Joins a separator's pedestal, hanging drive and milk spouts. Datum: pedestal rim, z = 0, on the axis.

- Pedestal: bore 111 mm, 18 deep; rim 119 across. Radial 5.5 mm holes at z -7.5, at 22°, 142° and 262°, for M5 × 10 screws.
- Drive: hangs on three M4 screws at 34 mm radius, at 82°, 202° and 322°. Its washers end at z -7; the screws reach 8 mm further.
- Spindle: 16 mm, 9,000 rpm. Its splash collar: underside at z 17.5; skirt 28 mm inside, down to z 13.5.
- Drum: 87 mm across, underside at z 11; recess 40 mm wide, 15 deep.
- Skim spout: flat floor at z 30; centre opening 111.2 mm wide at its foot, 110.6 mm at z 40.
- Loads: 75 N from above; 12 N hanging, plus 11 N rotating.
- Spilt milk, up to 50 L/h, must not reach the drive.
- 3,000 a year.

The head is a cup with a spigot below and a ledge above. At 3,000 a year, with bosses, lugs and drains in one piece, I die cast it in aluminium A380 and powder coat it.

The spigot is turned to 110.9 mm, 0.05 mm a side in the pedestal. Three lugs inside it give the M5 screws nearly 6 mm of thread. Three bosses end at z -7 and are tapped M4, 11.5 mm deep, which leaves 2.5 mm of floor above the holes.

The floor lies at z 7, 4 mm under the drum. Three drains, 14 × 7 mm, open at floor level, each formed by a slide. A standpipe round the shaft hole rises 9 mm above the floor, higher than the drains, and ends inside the collar's skirt. The 19 mm hole leaves 1.5 mm round the spindle.

The ledge at z 30 carries the spout, and a 7 mm upright rim centres it with about 0.25 mm a side.

CAD program (OpenSCAD, mm):

```openscad
// Head. Here z = 0 is the spigot's foot, 15 mm below the pedestal rim.

$fn = 96;
TURNED_FN = 288;  // facets of the large turned faces
ARC_STEPS = 10;  // facets of a rounded profile corner
EPS = 0.01;

PEDESTAL_H = 139;
SCREW_ANGLES = [90, 210, 330];  // head screws, as the pedestal counts them
SCREW_Z = 131.5;
SCREW_D = 5;
SPIGOT_H = 15;  // the socket is bored, and the head's spigot turned
SPIGOT_R = 55.5;
SPIGOT_PLAY = 0.05;
CAST_STOCK = 0.3;
CAST_DRAFT = 0.45;
HEAD_Z = PEDESTAL_H - SPIGOT_H;
HEAD_R = 57.5;
HEAD_FLOOR = 22;
HEAD_TOP = 52;
HEAD_BORE = 19;
STANDPIPE_Z = HEAD_FLOOR + 9;  // higher than the drains, so that no spill reaches the motor
LEDGE_R = 61;  // carries the skim spout
LEDGE_Z = 45;
DRAIN_W = 14;
DRAIN_H = 7;
DRAIN_ANGLE = -52;
DRAINS = [0, 90, 180];  // three drains pass the whole feed under 4 mm of milk
MOUNT_R = 34;
MOUNT_ANGLES = [30, 150, 270];
BOSS_Z = 8;
BOSS_D = 9;
MOUNT_TAP = 4;
MOUNT_DEPTH = 11.5;
LUG_R = 49.7;
LUG_W = 10;
UNDER_FLOOR = HEAD_FLOOR - 3;
BOSS_ANGLES = [for (a = MOUNT_ANGLES) a - DRAIN_ANGLE];  // counted from the drain
LUG_ANGLES = [for (a = SCREW_ANGLES) a - DRAIN_ANGLE];

// Profile points are [r, z] or, for a rounded corner, [r, z, radius]
HEAD = [
    [0, UNDER_FLOOR],
    [52.3, UNDER_FLOOR, 1.5],
    [53, 0],
    [SPIGOT_R + CAST_STOCK, 0],
    [SPIGOT_R + CAST_STOCK + CAST_DRAFT, SPIGOT_H - CAST_STOCK],
    [HEAD_R - 0.2, SPIGOT_H - CAST_STOCK],
    [HEAD_R + 0.2, LEDGE_Z - 3, 1],
    [LEDGE_R, LEDGE_Z - 3],
    [LEDGE_R - 0.1, LEDGE_Z],
    [55.35, LEDGE_Z, 0.8],
    [55.15, HEAD_TOP, 1],
    [52.6, HEAD_TOP, 0.8],
    [51.6, HEAD_FLOOR, 1.5],
    [12.3, HEAD_FLOOR, 1],
    [11.9, STANDPIPE_Z],
    [9.1, STANDPIPE_Z],
    [8.5, HEAD_FLOOR, 1],
    [0, HEAD_FLOOR]
];
SPIGOT = [
    [SPIGOT_R - SPIGOT_PLAY - 1, -0.5],
    [SPIGOT_R - SPIGOT_PLAY, 0.5],
    [SPIGOT_R - SPIGOT_PLAY, SPIGOT_H],
    [HEAD_R + 0.5, SPIGOT_H]
];

function xy(p) = [p[0], p[1]];
function unit(v) = v / norm(v);

// The arc that rounds corner p between its neighbours a and b.
function arc(a, p, b, radius) =
    let (
        u = unit(a - p),
        v = unit(b - p),
        half = acos(u * v) / 2,
        centre = p + unit(u + v) * radius / sin(half),
        from = p + u * radius / tan(half) - centre,
        start = atan2(from[1], from[0]),
        sweep = (cross(p - a, b - p) > 0 ? 1 : -1) * (180 - 2 * half)
    )
    [for (i = [0 : ARC_STEPS])
        let (t = start + sweep * i / ARC_STEPS)
        centre + radius * [cos(t), sin(t)]];

// A profile's points, with its corners rounded.
function contour(profile) =
    let (n = len(profile))
    [for (i = [0 : n - 1])
        let (p = profile[i])
        each len(p) > 2
            ? arc(xy(profile[(i + n - 1) % n]), xy(p), xy(profile[(i + 1) % n]), p[2])
            : [p]];

// The solid that a profile sweeps round the z axis.
module turned(profile) {
    rotate_extrude(convexity = 8)
        polygon(contour(profile));
}

// A slot that lets spilt milk out of the head, level with its floor.
module drain(length) {
    translate([HEAD_R - 8, 0, HEAD_FLOOR + DRAIN_H / 2 + 0.2])
        rotate([0, 90, 0])
            hull()
                for (y = [-1, 1] * (DRAIN_W - DRAIN_H) / 2)
                    translate([0, y, 0])
                        cylinder(h = length, r1 = DRAIN_H / 2, r2 = DRAIN_H / 2 + length * tan(3));
}

// A boss for the motor, filleted into the underside of the floor.
module boss() {
    top_r = BOSS_D / 2 + (UNDER_FLOOR - BOSS_Z) * tan(1.5);
    turned([
        [0, BOSS_Z],
        [BOSS_D / 2, BOSS_Z],
        [top_r, UNDER_FLOOR, 0.8],
        [top_r + 1, UNDER_FLOOR],
        [top_r + 1, UNDER_FLOOR + 1],
        [0, UNDER_FLOOR + 1]
    ]);
}

// A lug for a head screw.
module lug() {
    translate([LUG_R + 2.5, 0, 1])
        hull()
            for (x = [-1.5, 1.5], y = [-1, 1] * (LUG_W / 2 - 1))
                translate([x, y, 0])
                    cylinder(h = UNDER_FLOOR, r1 = 1, r2 = 1 + UNDER_FLOOR * tan(1));
}

module screw() {
    translate([LUG_R - 2, 0, SCREW_Z - HEAD_Z])
        rotate([0, 90, 0])
            cylinder(h = HEAD_R - LUG_R + 2, d = SCREW_D);
}

machined = true;

difference() {
    union() {
        turned(HEAD, $fn = TURNED_FN);

        // Bosses for the motor and lugs for the head screws
        for (a = BOSS_ANGLES)
            rotate(a) translate([MOUNT_R, 0, 0]) boss();
        for (a = LUG_ANGLES)
            rotate(a) lug();
    }

    for (a = DRAINS)
        rotate(a) drain(10);

    if (machined) {
        turned(concat(SPIGOT, [[SPIGOT[3][0], SPIGOT[0][1]]]), $fn = TURNED_FN);
        cylinder(h = HEAD_TOP, d = HEAD_BORE);
        for (a = BOSS_ANGLES)
            rotate(a)
                translate([MOUNT_R, 0, BOSS_Z - EPS])
                    cylinder(h = MOUNT_DEPTH + EPS, d = MOUNT_TAP);
        for (a = LUG_ANGLES)
            rotate(a) screw();
    }
}
```
